Design the end piece that joins a push rod to the wheel arm in a pallet truck's fork. The rod ends in an M16 thread, 22 mm long with its runout, and pushes with up to 24 kN. The arm offers a 20 mm pin between two ears 32 mm apart, and the piece turns on it through about 60° in a bush 23 mm outside. Two things come close. The fork's load face passes 16.3 mm above the pin's axis, with an open window there. At full lift a 16 mm cross pin lies 21 mm below the rod's axis, 29 mm back from the eye's pin. 300 a year.

The bush decides the width. At 24 kN, 20 x 30 mm of bearing carries 40 MPa, so the eye is 30 mm wide and has 1 mm of play on each side between the ears.

The head is 32 mm high, which leaves 4.5 mm about the bush and keeps it just under the fork's load face.

Behind the head the neck drops to 22 mm high. At full lift the cross pin's surface is 13 mm from the rod's axis; the neck takes 11 mm and clears it by 2 mm, while a neck as high as the head would strike it.

The neck keeps the full 30 mm width round the M16 thread: 24 kN on about 460 mm² is 52 MPa. The thread is 23 mm deep and takes the rod's whole end.

C45 milled from a block suits 300 a year without a forging die. Zinc plating protects it.

The part in build123d (millimetres):

```python
"""Rod eye. The pin lies on z, the rod along -x."""

from build123d import *

X, Y, Z = Vector(1, 0, 0), Vector(0, 1, 0), Vector(0, 0, 1)
CUT = Mode.SUBTRACT
FROM_TOP = (Align.CENTER, Align.CENTER, Align.MAX)
PITCH = {3: 0.5, 4: 0.7, 5: 0.8, 6: 1, 8: 1.25, 10: 1.5, 12: 1.75, 16: 2}
LEAD_IN = 0.5
ROD_PIN = 20
EYE_W = 30
EYE_R = 16
EYE_L = 48
ROD_THREADS = (22, 36)


def frame(origin, z=Z, x=None):
    """A place whose z axis points that way."""
    return Location(Plane(origin=origin, z_dir=z, x_dir=x or (Y if abs(Vector(z).X) > 0.9 else X)))


def spots(points, level, plane=Plane.XY, out=1):
    """Places on a face at that level of the plane; their z axes point out of it."""
    return [frame(plane.from_local_coords((u, v, level)), plane.z_dir * out, plane.x_dir) for u, v in points]


def outline(*corners):
    """A polygon; a corner (x, y, r) is rounded."""
    with BuildSketch() as sketch:
        Polygon(*[c[:2] for c in corners], align=None)
        for c in corners:
            if len(c) > 2 and c[2]:
                fillet(sketch.vertices().sort_by_distance((c[0], c[1], 0))[0], c[2])
    return sketch.sketch


def prism(sketch, low, high, plane=Plane.XY, mode=Mode.ADD):
    extrude(plane.offset(low) * sketch, amount=high - low, dir=plane.z_dir, mode=mode)


def drill(places, d, depth):
    with Locations(*places):
        Cylinder(d / 2, depth, align=FROM_TOP, mode=CUT)


def seat(places, d, depth):
    """Reamed or bored seats with a lead-in."""
    drill(places, d, depth)
    with Locations(*places):
        Cone(d / 2, d / 2 + LEAD_IN, LEAD_IN, align=FROM_TOP, mode=CUT)


def tap(places, d, depth):
    """Blind tapped holes, drilled three pitches deeper."""
    drill(places, d, depth)
    drill(places, round(d - PITCH[d] + 0.04, 1), depth + 3 * PITCH[d])


def eye_outline():
    half = [(EYE_R, EYE_R, EYE_R - 0.5), (-7, EYE_R, 14), (-16, 11, 8.5), (-EYE_L, 11, 0)]
    return outline(*half, *((x, -y, r) for x, y, r in reversed(half)))


with BuildPart() as part:
    prism(eye_outline(), -EYE_W / 2, EYE_W / 2)
    seat(spots([(0, 0)], EYE_W / 2), ROD_PIN + 3, EYE_W)
    tap([frame((-EYE_L, 0, 0), -X)], 16, ROD_THREADS[0] + 1)

result = part.part
```
